- Fixed axle for the pair of wheels at the slack end of a crawler's track. Two per vehicle, eight a year.
- An acetal block, 67 wide and centred on the axle, holds it inside a box beam. Block and beam slot can be cut to suit, the slot up to 50 wide.
- Wheel centres lie 105 to each side. Their bushes have a 30 bore and reach from 75.4 to 134.6. Each holds a 30 x 40 x 7 lip seal at either end, whose lip runs on the axle.
- A thrust washer with a 31 bore sits from 71 to 75 each side, against a loose spacer that ends at 71. The spacer starts at 40.3, 0.3 off the beam.
- Retaining discs seat at 135 each side, with one M10 bolt each.
- Belt load on both wheels together: 14 kN at peak drive, 25 kN when a stone jams.
- Permanently in sea water and silt.

Each wheel puts 7 kN on the axle, 88 mm from where its half of the block reacts: 618 N m at the middle. A plain 30 mm bar would see about 240 MPa there, more than 316 yields at. I therefore thicken the middle to 39.8, which brings it to 100 MPa, and to 180 with a jammed stone.

The journals are 29.8 for 0.2 of clearance in the bushes, and 29.9 under the seals' lips. The belt's load comes and goes, and a sharp corner at the journals' root would invite fatigue in sea water; inspection alone would not be enough. The corner therefore has a radius of 2, and the thick part ends at 67 to make room for it. The root lies 38 mm from the wheel's centre and sees 101 MPa at peak drive and 181 with a jammed stone, still below yield. It remains the place to inspect for cracks.

The washer should bear on the spacer and not on the shoulder. A thick part that ended at 70.7, 0.3 short of the washer, would be too long: the spacer can slide in to 70.7, and the plays of 0.3, 0.4 and 0.4 let the axle slide 1.1 to either side, which would bring the shoulder to 71.8. With the thick part ending at 67, the radius ends at 69, or at 70.1 with the axle slid over, and the washer always bears on the spacer. The axle is 270 long, turned between chuck and centre and passivated. Before that the journals are plunge-ground to Ra 0.2 to 0.8, because the spiral marks of turning would wear the seals' lips and lead silt past them. A 30 seal wants a shaft to h11, 29.87 to 30, and on 29.8 its lip would press too lightly. Where the lips run, from the root to 81 and from 128 to the end, the journals are therefore ground to 29.9, within 0.02. That still passes through the bushes' bore, and between these tracks 29.8 keeps the bushes' clearance. Both ends are tapped M10, 24 deep, for the retaining bolts.

CAD program (FreeCAD, mm):

```python
"""Idler axle."""

import math
import FreeCAD as App
import Part
from FreeCAD import Vector

SIDES = (-1, 1)

PITCH = 1.5  # M10, ISO 261
RUN_OUT = 3  # pitches drilled beyond a blind thread

WHEEL_IN = 80
WHEEL_W = 50
AXLE_D = 30
WHEEL_OUT = WHEEL_IN + WHEEL_W
AXLE_END = WHEEL_OUT + 5
BOSS_END = 71
IDLER_AXLE_D = 40  # between its journals; 100 MPa at the drive's peak torque with 2 kN of pretension
SHOULDER, ROOT_R = BOSS_END - 4, 2  # the thick part's end and the radius at the journal's root, clear of the thrust washer
SEAL_TRACK_D, TRACK_TO, TRACK_FROM = AXLE_D - 0.1, 82, 127  # ground for the seals' lips, from the root and to the end; each runs out in a ramp of 1
LEAD = 1


def half_section():
    thick_r = (IDLER_AXLE_D - 0.2) / 2
    track_r = SEAL_TRACK_D / 2
    journal_r = (AXLE_D - 0.2) / 2
    # (radius, z) from the middle to the upper end; the lower half is its mirror image
    upper = [
        (thick_r, SHOULDER - LEAD),
        (thick_r - LEAD, SHOULDER),
        (track_r, SHOULDER),
        (track_r, TRACK_TO - 1),
        (journal_r, TRACK_TO),
        (journal_r, TRACK_FROM),
        (track_r, TRACK_FROM + 1),
        (track_r, AXLE_END - LEAD),
        (track_r - LEAD, AXLE_END),
        (0, AXLE_END),
    ]
    lower = [(r, -z) for r, z in reversed(upper)]
    points = [Vector(r, 0, z) for r, z in lower + upper]
    return Part.Face(Part.makePolygon(points + points[:1]))


def tap_drill(d, pitch):
    return round(d - pitch + 0.001, 1)


def hole_shape(at, along, d, depth, pitch):
    """A blind tapped hole from its mouth."""
    core = tap_drill(d, pitch) / 2
    run_out = RUN_OUT * pitch
    thread = Part.makeCylinder(d / 2, depth, at, along)
    drilled = Part.makeCylinder(core, run_out, at + along * depth, along)
    tip = Part.makeCone(core, 0, core / math.tan(math.radians(59)), at + along * (depth + run_out), along)
    return thread.fuse([drilled, tip])


piece = half_section().revolve(Vector(0, 0, 0), Vector(0, 0, 1), 360)

roots = [edge for edge in piece.Edges
         if isinstance(edge.Curve, Part.Circle)
         and abs(edge.Curve.Radius - SEAL_TRACK_D / 2) < 0.01
         and abs(abs(edge.CenterOfMass.z) - SHOULDER) < 0.01]
piece = piece.makeFillet(ROOT_R, roots)

for s in SIDES:
    piece = piece.cut(hole_shape(Vector(0, 0, s * AXLE_END), Vector(0, 0, -s), 10, 24, PITCH))

result = piece
Part.show(result)
```
